Design the front half of the cover over a robot's left shoulder. It turns with the shoulder, 120° forward and back, and hides the bracket that carries the arm.

Zero is the centre of the shoulder servo's disc, with x outward and z up.
- The chest's side is 0.6 mm inside the disc's face and doesn't turn.
- Bracket: bolted to the disc. Its front leg has its face 17.55 mm forward and a 5 mm hole at x 29, z 0. Screw heads 1.6 mm high stand on a 14 mm circle round that hole. Two M2 threads go through the leg at (18.5, 5) and (18.5, -5); they stay empty.
- The arm rolls about the same point, from hanging down to 140° outward. Hanging, its inner side is at x 10.4.
- The rear half meets this one at mid-depth. Its screws come from behind at (8.5, 25) and (5, -21.5), through wells that end in cups 4.6 mm wide and 1 mm deep, whose floors lie 5 mm forward.
- Knocks in falls; no arm load.
- 5,000 a year.

The cover has two jobs in two places: a dome beside the chest that hides the joint, and a cheek that reaches out over the bracket's leg. Both are one ABS shell with 2 mm walls, moulded in white and pulled forward without slides.

The dome starts at x 0.5, so it turns 1.1 mm clear of the chest. Behind the cheek the shell is cut away from x 9.4 outward and up to z 19.5, back from 19.5 mm forward. That leaves 1 mm to the hanging arm and 0.4 mm over the screw heads on the bracket.

A 4.7 mm peg enters the bracket's centre hole and places the cheek. Its 2.3 mm core runs to 22 mm forward, level with the inside of the cheek's 2 mm wall. A core 1.2 mm shorter would leave 3.2 mm of plastic behind the cheek's face, and a sink mark could show. Two 3 mm rests beside it bear on the leg, round the mouths of its two empty threads. Solid rests could sink too, so each has a 1.4 mm core to the same depth. That is narrower than the thread, so it takes nothing from the face that bears.

Two 4.4 mm bosses take the screws from the rear half. They sit above and below the bracket, close to the chest, where the arm doesn't sweep. No screw shows from the front.

CAD program (build123d, mm):

```python
"""Front cap left. Y runs aft; the yoke is the bracket."""

import math
from functools import cache
from build123d import *

WALL = 2
DRAFT = 2.5  # degrees, on walls and where the mould's halves shut on each other
PIN_DRAFT = 0.6  # degrees, on bosses, wells and ribs
BOSS_D, PILOT_D = 4.4, 1.6  # for 2 mm thread-forming screws
LEAD_IN = 0.3
OVER_DISCS = 32
DISC_FACE = OVER_DISCS / 2
SHEET = 1.5
YOKE_INSIDE = 32.1
YOKE_CENTRE_D = 5
SHOULDER_REACH = 29
YOKE_TAPS = [(5, 10.5), (-5, 10.5)]  # across the leg, and from the axis toward the web
YOKE_FACE = YOKE_INSIDE / 2 + SHEET
COVER_GAP = YOKE_FACE + 2  # covers pass over the heads of the disc screws
PEG_D, PEG_CORE, REST_D = YOKE_CENTRE_D - 0.3, 2.3, 3  # the cap has a peg in the yoke's centre hole, and rests on its leg
REST_CORE, CORE_END = 1.4, 22  # the cores of peg and rests end level with the inside of the cheek's wall, against sink marks
CAP_RIM = [(-4, 36.8), (4, 36.8), (19.3, 25.6), (17, -22.5), (4, -31), (-4, -31)]
CAP_CORNERS = [(-4, -26, 17.3), (3.3, -26, 17.3), (16.7, -24.1, 12.3), (13.8, -24.1, -8.9), (3.3, -26, -10.6), (-4, -26, -10.6)]
CHEEK_RIM = [(7, 18.4), (38.4, 13), (40.2, 10), (40.2, -7.4), (7, -23.4)]
CHEEK_CORNERS = [(11, -24, 12.8), (37, -24, 9), (37.6, -24, -6), (11, -24, -9.2)]
CAP_BASE, CAP_BAND, CHEEK_EDGE, CAP_SLOT = 0.5, 7, 20.9, (9.4, 19.5)
CAP_SCREWS = [(8.5, 25), (5, -21.5)]
CAP_MEET = -5


def box(u, v, width, height):
    return [(u + a * width / 2, v + b * height / 2) for a, b in ((-1, -1), (1, -1), (1, 1), (-1, 1))]


def spot(axis, u, v, height):
    return Vector({"x": (height, u, v), "y": (u, height, v), "z": (u, v, height)}[axis])


def sides(points):
    return list(zip(points, [*points[1:], points[0]]))


def lean(height, angle=DRAFT):
    return abs(height) * math.tan(math.radians(angle))


def inset(outline, by):
    """The outline with its sides moved inward, all alike or each by its own amount."""
    turn = math.copysign(1, sum(a[0] * b[1] - a[1] * b[0] for a, b in sides(outline)))
    lines = []
    for (a, b), step in zip(sides(outline), by if isinstance(by, list) else [by] * len(outline)):
        nu, nv = turn * (a[1] - b[1]) / math.dist(a, b), turn * (b[0] - a[0]) / math.dist(a, b)
        lines.append((nu, nv, nu * a[0] + nv * a[1] + step))
    return [((c * e - f * b) / (a * e - d * b), (a * f - d * c) / (a * e - d * b)) for (a, b, c), (d, e, f) in zip([lines[-1], *lines], lines)]


def ring(outline, axis, height, by=0):
    return [spot(axis, u, v, height) for u, v in inset(outline, by)]


def closed(polygons):
    return Solid(Shell([Face(Wire.make_polygon(corners)) for corners in polygons]))


def tower(outline, axis, levels):
    """A flat-sided body through one outline at several levels (height, inset)."""
    rings = [ring(outline, axis, *level) for level in levels]
    return closed([rings[0], rings[-1], *([a, b, d, c] for low, high in zip(rings, rings[1:]) for (a, b), (c, d) in zip(sides(low), sides(high)))])


def prism(outline, axis, start, end, draft=DRAFT, true_at=None):
    """A drafted extrusion that narrows from start to end."""
    lead = 0 if true_at is None else lean(true_at - start, draft)
    return tower(outline, axis, [(start, -lead), (end, lean(end - start, draft) - lead)])


def facets(corners, wall=0, mouth=None):
    """The convex body over these corners. With wall: the room in it, which runs out through the face that looks toward mouth."""
    hull = ConvexPolyhedron(corners, mode=Mode.PRIVATE).solid()
    if not wall and not mouth:
        return hull
    planes = [(face.normal_at(), face.center()) for face in hull.faces()]
    planes = [(n, at + n * (1 if mouth and n.dot(Vector(mouth).normalized()) > 0.999 else -wall)) for n, at in planes]
    polygons = []
    for n, at in planes:
        polygon = [Plane(at, z_dir=n).from_local_coords(corner) for corner in box(0, 0, 400, 400)]
        for m, on in planes:
            gaps = [(p - on).dot(m) for p in polygon]
            if polygon and max(gaps) > 1e-7:
                kept = []
                for (p, q), (a, b) in zip(sides(polygon), sides(gaps)):
                    kept += [p] * (a <= 0) + ([p + (q - p) * (a / (a - b))] if a * b < 0 else [])
                polygon = kept
        polygon = [p for p, q in sides(polygon) if (p - q).length > 1e-5] if polygon else []
        polygons += [polygon] * (len(polygon) > 2)
    return closed(polygons)


def banded(rim, band, corners, axis="y", seam=0):
    """Corners of a half shell: its rim, a drafted band beside the seam, and the facets beyond."""
    return [*ring(rim, axis, seam), *ring(rim, axis, seam + band, lean(band)), *corners]


def pin(axis, at, start, end, d, draft=0):
    """A round pin of diameter d at start, which widens toward end by the draft."""
    foot, tip = spot(axis, *at, start), spot(axis, *at, end)
    plane, length = Plane(foot, z_dir=tip - foot), abs(end - start)
    return Solid.make_cone(d / 2, d / 2 + lean(length, draft), length, plane) if draft else Solid.make_cylinder(d / 2, length, plane)


def lead_in(axis, at, mouth, inward, d, size=LEAD_IN):
    """The chamfer at the mouth of a hole of diameter d."""
    return pin(axis, at, mouth + math.copysign(size + 0.2, inward), mouth, d - 0.4, 45)


def pilot(axis, at, mouth, floor, d=PILOT_D):
    return pin(axis, at, floor, mouth, d - 2 * lean(floor - mouth, PIN_DRAFT), PIN_DRAFT) + lead_in(axis, at, mouth, floor - mouth, d)


def cut(*solids):
    add(list(solids), mode=Mode.SUBTRACT)


def grow(within, *solids):
    """Adds bosses or ribs, as far as they lie within the given body."""
    add([piece for solid in solids for piece in (solid & within).solids()])


def bosses(skin, spots, tip, end, axis="y", left=WALL, pilot_d=PILOT_D):
    """Screw bosses from their tips to the wall, cored to just under the skin."""
    for at in spots:
        reach = sorted((hit.dot(spot(axis, 0, 0, 1)) for hit, _ in skin.find_intersection_points(Axis(spot(axis, *at, tip), spot(axis, 0, 0, end - tip)))), key=lambda h: abs(h - end))[0]
        stem = pin(axis, at, tip, end, BOSS_D, PIN_DRAFT)
        add((stem & skin).solids())
        cut(pilot(axis, at, tip, reach - math.copysign(left, end - tip), pilot_d))


def peg(skin, at, way, clamp_seat=None):
    """Enters the centre hole of a yoke's leg: it places the cover and shares the torque with its screws. With clamp_seat it takes a screw from outside, which this half doesn't need."""
    tip = way * (DISC_FACE + 0.5)
    grow(skin, pin("y", at, tip, way * 30, PEG_D, PIN_DRAFT))
    cut(pilot("y", at, clamp_seat, tip + 1.2) if clamp_seat else pin("y", at, way * CORE_END, tip, PEG_CORE, PIN_DRAFT))


def cap_bodies(wall=0):
    mouth = wall and (0, 1, 0)
    return [facets(banded(CAP_RIM, -CAP_BAND, CAP_CORNERS), wall, mouth), facets(banded(CHEEK_RIM, -CHEEK_EDGE, CHEEK_CORNERS), wall, mouth)]


@cache
def cap_skin():
    base, cheek = cap_bodies()
    return base + cheek - prism(box(CAP_BASE - 10, 0, 20, 100), "y", -30, 1, true_at=0)


@cache
def cap_shell():
    with BuildPart() as part:
        add(cap_skin())
        cut(*cap_bodies(WALL))
        cut(prism(box(CAP_SLOT[0] + 20, CAP_SLOT[1] - 30, 40, 60), "y", 1, -COVER_GAP, 1, true_at=-COVER_GAP))
    return part.part


CAP_TAPS = [(SHOULDER_REACH - along, across) for across, along in YOKE_TAPS]

with BuildPart() as part:
    add(cap_shell())
    bosses(cap_skin(), CAP_SCREWS, CAP_MEET, -30)
    grow(cap_skin(), *(pin("y", at, -YOKE_FACE, -30, REST_D, PIN_DRAFT) for at in CAP_TAPS))
    cut(*(pin("y", at, -CORE_END, -YOKE_FACE, REST_CORE, PIN_DRAFT) for at in CAP_TAPS))
    peg(cap_skin(), (SHOULDER_REACH, 0), -1)

result = part.part
```
